This plate closes the front of a toy robot's torso between chest and pelvis, and lets a lamp shine through. We need 100,000 a year. Datum: x from the middle, y from the torso's parting plane (front negative), z from the floor.

The body surface is 71 mm wide and 39.5 mm deep in front at z 158; 69 and 42 at z 168. Chest and pelvis are 1.3 mm thick. The chest's lower edge runs through (x, z) ±9.5, 187; ±19.5, 171; ±31, 174; and on toward ±50, 183. The pelvis's upper edge runs through 0, 130.5; ±7, 133; ±17.5, 151.5; ±29, 154; and on toward ±50, 160.

Chest bosses, 4.6 mm across, end at ±26.5, 179.5, y −24; the pelvis boss at 0, 126, y −20. Screws from the back shell arrive at ±28.1, 157.5 and need threads from y −3. A 5 mm LED sits at 0, 153. Two lead pairs need holding. It must look dark when unlit. Indoor use, no drive loads.

The plate has to pass light yet look dark, and it holds five screws, so I mould it in smoke-tinted polycarbonate, which is clear and tough.

Its base lies 1.8 mm under the body surface, so it passes 0.5 mm behind the 1.3 mm shells and their edges hide its rim. The base wall is 1.2 mm. The central shield rises to 0.7 mm under the surface, and a field sunk in it leaves 1.4 mm of wall in the gaps beside the lamp, against 2.3 mm in the shield round it. Right before the lamp the wall is 2.3 mm too: the lamp's bore runs on to about y −34, and its end slopes with the surface. A bore that ended just past the lamp's tip, at y −31.5, would leave 5 mm of tinted plastic, which dims the light and sinks as it cools.

Three cups take the bosses of chest and pelvis. Each has a 1.6 mm floor with a 2.6 mm hole, so its screw goes in from inside and stays out of sight. Two long bosses at the waist take the screws from the back. A socket with a 5.2 mm bore holds the LED, and two slotted posts grip the leads. Everything stands along the front-to-back pull, so the mould needs no slide.

The model, in build123d:

```python
"""Belly plate."""

import math
from bisect import bisect
from functools import cache
from itertools import accumulate
from build123d import *

EX, EY, EZ = Vector(1, 0, 0), Vector(0, 1, 0), Vector(0, 0, 1)
FRONT = (EX, EZ, -EY)
WALL = 1.2
DRAFT = 1.5  # shells
RIB_DRAFT = 0.7  # ribs and windows
BOSS_DRAFT = 1.2
BORE_DRAFT = 0.6
GROOVE_DEEP = 0.25
FAR = 70  # past any skin
LOFT_STEP = 3.5
PILOT_D, PILOT_DEEP, PILOT_MOST, BOSS_D = 1.9, 7.6, 18, 4.6
TUBE_D = 6.9
CLEAR_D = 2.6
SEAT = 1.6
SPIGOT_D = 4.9
NECK_Z = 220
TORSO = (
    (110, 10, 11, 2.6, 9, 2.6), (112, 14.5, 18, 2.8, 15, 2.8), (118, 16.5, 26, 3, 20, 3), (131, 17.5, 32.5, 3.1, 23.5, 3.2),
    (138, 19, 34, 3, 24, 3.2), (143, 23, 35, 2.6, 24, 3), (148, 30, 36, 2.2, 24.5, 2.8), (153, 35, 37.5, 2, 25, 2.7),
    (158, 35.5, 39.5, 2, 26, 2.8), (168, 34.5, 42, 2.1, 27.5, 3), (174, 36.5, 44, 2.2, 28, 3), (181, 42, 46, 2.2, 29, 2.8),
    (193, 43.5, 48, 2.2, 29, 2.7), (203, 43, 45, 2.2, 28, 2.7), (211, 40.5, 38, 2.2, 25, 2.7), (217, 33, 28, 2.2, 21, 2.6),
    (NECK_Z, 26, 20, 2.2, 17, 2.5))
TORSO_FRONT = tuple((z, -w, w, h, n) for z, w, h, n, _, _ in TORSO)
WAIST_SCREW, WAIST_SCREW_Y = (28.1, 157.5), 3  # x and z; how far in front of the parting plane its boss ends
BELLY_SINK, BELLY_WALL = 1.8, 1.2
BELLY_OUTLINE = ((9, 189.5, 4), (19, 185, 4), (30.4, 185, 3), (32.5, 177), (50, 177), (50, 158.5), (28, 152.6), (18.2, 150.3), (8, 132.5),
                 (5.2, 121, 3))
BELLY_SHIELD = ((9.2, 186.5, 11), (19, 170.5), (20.5, 160), (17, 152), (6.7, 133.5, 2), (0, 131, 4))
BELLY_FIELD = ((10.5, 171.5, 1), (15.5, 153, 2), (6.5, 138.5, 3))
BELLY_ROD_X, BELLY_ROD_W, BELLY_ROD_Z = 6, 2.6, (142, 170)
BELLY_COLLARS, BELLY_PANEL = (143, 155), (2.8, 145, 168)  # z of the rods' collars; half width and z of the panel between the rods
BELLY_LOUVRES = (151, 2.4, 5)  # first z, pitch, count
WAIST_RIBS = (((23, 153.7), (40, 157.9), (40, 161.6), (23, 158.6)), ((23, 160.4), (40, 163.4), (40, 167.6), (23, 165)),
              ((23, 166.8), (40, 169.4), (40, 174.7), (23, 170.5)))
BELLY_SCREWS = ((26.5, 179.5), (-26.5, 179.5), (0, 126))
BELLY_LED_Z, BELLY_LED_Y = 153, 23.5
CLIP, CLIP_SLOT, CLIP_DEEP = (3.9, 2.4), 1.5, 2.6
BELLY_CLIPS, BELLY_CLIP_Y = ((15, 177), (8, 167)), 32  # speaker, belly lamp


def point(frame, a, b, c):
    return frame[0] * a + frame[1] * b + frame[2] * c


def both_sides(half):
    """The closed outline that a half outline and its mirror image give."""
    return [*half, *((-p[0], *p[1:]) for p in reversed(half) if p[0])]


def flipped(outline):
    return [(-p[0], *p[1:]) for p in outline]


def paired(places):
    return tuple((side * a, b) for a, b in places for side in (1, -1))


def rect(a0, a1, b0, b1, r=0):
    return (a0, b0, r), (a1, b0, r), (a1, b1, r), (a0, b1, r)


def loop(frame, outline, c, grow=0):
    """A wire round corners (a, b, radius) at height c, grown outward by grow."""
    corners = [Vector(p[0], p[1]) for p in outline]
    turn = math.copysign(1, sum(p.cross(q).Z for p, q in zip(corners, corners[1:] + corners[:1])))
    runs = []
    for k, p in enumerate(corners):
        into, on = (p - corners[k - 1]).normalized(), (corners[(k + 1) % len(corners)] - p).normalized()
        bend = math.atan2(into.cross(on).Z, into.dot(on))
        out = (into + on).normalized().cross(EZ) * turn
        p += out * (grow / math.cos(bend / 2))
        r = outline[k][2] if len(outline[k]) > 2 else 0
        if r:
            r = max(r + grow * turn * math.copysign(1, bend), 0.2)
            reach = r * abs(math.tan(bend / 2))
            run = [p - into * reach, p + (on - into).normalized() * (r / math.cos(bend / 2) - r), p + on * reach]
        else:
            run = [p]
        runs.append([point(frame, q.X, q.Y, c) for q in run])
    edges = []
    for run, after in zip(runs, runs[1:] + runs[:1]):
        edges += [Edge.make_three_point_arc(*run)] if len(run) > 1 else []
        edges.append(Edge.make_line(run[-1], after[0]))
    return Wire(edges)


def prism(frame, outline, c0, c1, draft=0, grow=0):
    """The outline at c0, extruded to c1; it narrows on the way by the draft, or widens if that is negative."""
    if not draft:
        return Solid.extrude(Face(loop(frame, outline, c0, grow)), frame[2] * (c1 - c0))
    taper = abs(c1 - c0) * math.tan(math.radians(draft))
    return Solid.make_loft([loop(frame, outline, c0, grow), loop(frame, outline, c1, grow - taper)], ruled=True)


def post(frame, a, b, d, c0, c1, draft=0):
    """A round post, d across at c0, drafted like a prism."""
    base, long = Plane(point(frame, a, b, c0), x_dir=frame[0] * 0.8 + frame[1] * 0.6, z_dir=frame[2] * (c1 - c0)), abs(c1 - c0)
    return Solid.make_cone(d / 2, d / 2 - long * math.tan(math.radians(draft)), long, base) if draft else Solid.make_cylinder(d / 2, long, base)


def turned(origin, axis, profile, start, angle=360):
    """A profile of (radius, length) drawn toward start, and revolved about the axis."""
    return Solid.revolve(Face(Wire.make_polygon([Vector(origin) + start * r + axis * s for r, s, *_ in profile])), angle, Axis(origin, axis))


def slab(frame, c0=0, c1=FAR):
    return prism(frame, rect(-300, 300, -300, 300), c0, c1)


def trimmed(shapes, tool):
    return [s for shape in shapes for s in Compound([shape]).cut(tool).solids()]


def common(shapes, tool):
    return [s for shape in shapes for s in (shape & tool).solids()]


@cache
def slopes(rows):
    rates = [[(q - p) / (b[0] - a[0]) for p, q in zip(a, b)] for a, b in zip(rows, rows[1:])]
    return [rates[0], *([2 * p * q / (p + q) if p * q > 0 else 0 for p, q in zip(a, b)] for a, b in zip(rates, rates[1:])), rates[-1]]


def row_at(rows, b):
    """The sizes at b, on curves through the rows that never overshoot them."""
    b = min(max(b, rows[0][0]), rows[-1][0])
    k = min(bisect([r[0] for r in rows], b), len(rows) - 1) - 1
    h = rows[k + 1][0] - rows[k][0]
    t = (b - rows[k][0]) / h
    return [(1 + 2 * t) * (1 - t) ** 2 * p + t * (1 - t) ** 2 * h * u + t * t * (3 - 2 * t) * q + t * t * (t - 1) * h * v
            for p, q, u, v in zip(rows[k], rows[k + 1], *slopes(rows)[k:k + 2])][1:]


def sunk_row(rows, b, sink, gives):
    """The sizes at b of a surface that lies sink under the skin; gives: how much of it each size takes."""
    near = [(row_at(rows, b + sink * math.sin(t)), sink * math.cos(t)) for t in (k * math.pi / 16 for k in range(-8, 9))]
    return [(max if g * sink > 0 else min)(r[i] + g * deep for r, deep in near) if g else near[8][0][i] for i, g in enumerate(gives)]


def arch(middle, half, high, n, lean, until=math.pi):
    """Points at even steps over a superellipse that stands on c = -1 and leans in by the draft."""
    fine = []
    for t in (until * k / 240 for k in range(241)):
        rise = abs(math.sin(t)) ** (2 / n) if abs(math.sin(t)) > 1e-9 else 0
        fine.append(Vector(middle + (half - min(lean * high, half / 2) * rise) * math.copysign(abs(math.cos(t)) ** (2 / n), math.cos(t)),
                           (high + 1) * rise - 1))
    run = [0, *accumulate((q - p).length for p, q in zip(fine, fine[1:]))]
    spots = [(bisect(run, s := run[-1] * k / 14) - 1, s) for k in range(1, 14)]
    points = [fine[0], *(fine[i] + (fine[i + 1] - fine[i]) * ((s - run[i]) / (run[i + 1] - run[i])) for i, s in spots), fine[-1]]
    last = Vector(-lean, -1) if until == math.pi else fine[-1] - fine[-2]
    return points, [way.normalized() * (run[-1] / 14) for way in (Vector(-lean, 1), last)]


def round_section(a0, a1, high, n, lean):
    return [arch((a0 + a1) / 2, (a1 - a0) / 2, high, n, lean)]


def faced_section(a0, a1, high, crease, n, lean):
    """Round, but for a flat face at a0 that ends in a crease."""
    until = math.pi - math.asin((crease / high) ** (n / 2))
    half = (a1 - a0) / (1 + abs(math.cos(until)) ** (2 / n))
    points, ways = arch(a1 - half, half, high, n, lean, until)
    return [(points, ways), ([points[-1], Vector(points[-1].X - lean * crease, -1)], None)]


def facet_section(base, shoulder, shoulder_high, top, high, lean):
    """A flat top, two slopes and two sides."""
    corners = [Vector(base + 0.2, -4), Vector(shoulder, shoulder_high), Vector(top, high)]
    corners += [Vector(-p.X, p.Y) for p in reversed(corners)]
    return [([p, q], None) for p, q in zip(corners, corners[1:])]


GIVES = {round_section: (1, -1, -1, 0), faced_section: (1, -1, -1, -0.6, 0), facet_section: (-1, -1, -0.35, -0.55, -1)}


@cache
def sculpt(rows, frame_key, sink, section, step):
    frame, gives = [Vector(v) for v in frame_key], GIVES[section]
    first, last = rows[0][0] + sink, rows[-1][0] - sink
    fine = [(b := first + (last - first) * k / 160, *sunk_row(rows, b, sink, gives)) for k in range(161)]
    run = [0, *accumulate(math.hypot(q[0] - p[0], max(abs(v - u) for u, v in zip(p[1:], q[1:]))) for p, q in zip(fine, fine[1:]))]
    count, wires = min(max(round(run[-1] / step), 12), 40), []
    for k in range(count + 1):
        i = min(bisect(run, s := run[-1] * k / count), 160) - 1
        b = fine[i][0] + (fine[i + 1][0] - fine[i][0]) * (s - run[i]) / (run[i + 1] - run[i])
        steep = min(max(math.hypot(1, (fine[i + 1][j] - fine[i][j]) / (fine[i + 1][0] - fine[i][0])) for j in (1, 2)), 2.5)
        tilt = math.tan(math.radians(1)) * (1 - 2 * k / count)  # drafts both ends
        place = lambda p, at=b: point(frame, p.X, at + tilt * p.Y, p.Y)
        runs = section(*sunk_row(rows, b, sink, gives), math.tan(math.radians(DRAFT)) * steep)
        edges = [Edge.make_spline([place(p) for p in points], [place(w, 0) for w in ways], parameters=list(range(len(points))), scale=False)
                 if ways else Edge.make_line(*map(place, points)) for points, ways in runs]
        wires.append(Wire([*edges, Edge.make_line(place(runs[-1][0][-1]), place(runs[0][0][0]))]))
    return Solid.make_loft(wires)


class Skin:
    """One side of a sculpted body, lofted through its rows."""

    def __init__(self, rows, frame, section=round_section, step=LOFT_STEP):
        self.rows, self.frame, self.section, self.step = rows, frame, section, step

    def under(self, sink):
        """All that lies sink or more under the skin; it reaches a little past the parting."""
        return sculpt(self.rows, tuple(tuple(v) for v in self.frame), sink, self.section, self.step)

    def solid(self, sink=0):
        return trimmed([self.under(sink)], slab(self.frame, -9, 0))[0]

    def height(self, a, b):
        if self.section is facet_section:
            _, shoulder, shoulder_high, top, high = row_at(self.rows, b)
            return high - (high - shoulder_high) * max(abs(a) - top, 0) / (shoulder - top)
        points = [p for run, _ in self.section(*row_at(self.rows, b), math.tan(math.radians(DRAFT))) for p in run]
        return next((p.Y + (q.Y - p.Y) * (a - p.X) / (q.X - p.X) for p, q in zip(points, points[1:]) if q.X < a <= p.X), 0)

    def raised(self, outlines, high, draft=0):
        return common([prism(self.frame, outline, 0, FAR, draft, 0.4 * draft) for outline in outlines], self.under(-high))

    def sunk(self, outlines, deep=GROOVE_DEEP):
        return trimmed([prism(self.frame, outline, -0.5, FAR) for outline in outlines], self.under(deep))

    def inside(self, shapes, sink=WALL / 2):
        """Bosses and ribs, ended in the middle of the wall."""
        return trimmed(shapes, slab(self.frame, 0, 2 * FAR).cut(self.under(sink)))

    def ball(self, a, b, r, lift):
        """A ball whose middle lies lift above the skin."""
        normal = Vector(self.height(a - 1, b) - self.height(a + 1, b), self.height(a, b - 1) - self.height(a, b + 1), 2).normalized()
        middle = Vector(a, b, self.height(a, b)) + normal * lift
        return Solid.make_sphere(r, Plane(point(self.frame, *middle), x_dir=point(self.frame, *-normal), z_dir=point(self.frame, *normal.cross(EY))))

    def sites(self, places):
        """(a, b, c) of screw joints: c is where the boss that takes the thread ends."""
        low = lambda a, b: min(self.height(a + u, b + v) for u, v in ((2, 0), (-2, 0), (0, 2), (0, -2)))
        return tuple((a, b, math.floor(low(a, b) - PILOT_DEEP - 1.6)) for a, b in places)

    def long_pilots(self, sites):
        """Pilot holes that core long bosses up to the wall, or as far as a core pin stands."""
        return [pilots(self.frame, [(a, b, c)], min(self.sites([(a, b)])[0][2] + PILOT_DEEP - c, PILOT_MOST))[0] for a, b, c in sites]


def bosses(frame, sites, to=FAR):
    return [post(frame, a, b, BOSS_D, c, to, -BOSS_DRAFT) for a, b, c in sites]


def pilots(frame, sites, deep=PILOT_DEEP, d=PILOT_D):
    r = d / 2
    profile = [(0, -1), (r + 0.3, -1), (r + 0.3, 0), (r, 0.3), (r - deep * math.tan(math.radians(BORE_DRAFT)), deep), (0, deep)]
    return [turned(point(frame, a, b, c), frame[2], profile, frame[0]) for a, b, c in sites]


def clips(frame, places, c, to):
    """Posts that end at c, each with an upright slot."""
    (wide, high), half = CLIP, CLIP_SLOT / 2
    return [prism(frame, rect(a - wide / 2, a + wide / 2, b - high / 2, b + high / 2), c, to, -RIB_DRAFT)
            .cut(prism(frame, rect(a - half, a + half, b - high, b + high), c + CLIP_DEEP, c - 1, -RIB_DRAFT)) for a, b in places]


TORSO_SKIN = Skin(TORSO_FRONT, FRONT)
WAIST_SITES = tuple((x, z, WAIST_SCREW_Y) for x, z in paired([WAIST_SCREW]))
BELLY_SITES = TORSO_SKIN.sites(BELLY_SCREWS)


def belly_blank():
    return prism(FRONT, both_sides(BELLY_OUTLINE), 0, FAR, RIB_DRAFT, 0.4)


def belly_cups():
    """Room for the bosses of chest and pelvis."""
    return [post(FRONT, a, b, SPIGOT_D, c, FAR, -BOSS_DRAFT) for a, b, c in BELLY_SITES]


skin, (louvre_z, pitch, count) = TORSO_SKIN, BELLY_LOUVRES
rods = [rect(x - BELLY_ROD_W / 2, x + BELLY_ROD_W / 2, *BELLY_ROD_Z, 1) for x in (BELLY_ROD_X, -BELLY_ROD_X)]
collars = [rect(x - 1.9, x + 1.9, z - 0.7, z + 0.7) for x in (BELLY_ROD_X, -BELLY_ROD_X) for z in BELLY_COLLARS]
louvres = [rect(side * 8.4, side * 12.2, louvre_z + k * pitch, louvre_z + k * pitch + 1.2) for k in range(count) for side in (1, -1)]
with BuildPart() as plate:
    add(skin.solid(BELLY_SINK))
    add(belly_blank(), mode=Mode.INTERSECT)
    add(skin.raised([both_sides(BELLY_SHIELD)], -0.7))
    add(skin.raised([*WAIST_RIBS, *map(flipped, WAIST_RIBS)], -0.4, RIB_DRAFT))
    add(skin.sunk([both_sides(BELLY_FIELD)], 1.6), mode=Mode.SUBTRACT)
    add(skin.raised([*rods, *louvres, rect(-BELLY_PANEL[0], *BELLY_PANEL, 1)], -0.95))
    add(skin.raised(collars, -0.4))
    add(skin.under(BELLY_SINK + BELLY_WALL), mode=Mode.SUBTRACT)
    cups = [post(FRONT, a, b, TUBE_D, c - SEAT, FAR, -BOSS_DRAFT) for a, b, c in BELLY_SITES]
    add(skin.inside([*cups, post(FRONT, 0, BELLY_LED_Z, 7.6, BELLY_LED_Y, FAR, -RIB_DRAFT), *bosses(FRONT, WAIST_SITES),
                     *clips(FRONT, BELLY_CLIPS, BELLY_CLIP_Y, FAR)], BELLY_SINK + BELLY_WALL / 2))
    add([*belly_cups(), *pilots(FRONT, WAIST_SITES)], mode=Mode.SUBTRACT)
    add([post(FRONT, a, b, CLEAR_D, c + 1, c - 3) for a, b, c in BELLY_SITES], mode=Mode.SUBTRACT)
    # For a 5 mm LED; the bore's end follows the skin, 2.3 mm under the panel's face
    add(common([post(FRONT, 0, BELLY_LED_Z, 5.2, BELLY_LED_Y - 1, FAR, BORE_DRAFT)], skin.under(0.95 + 2.3)), mode=Mode.SUBTRACT)

result = plate.part
```
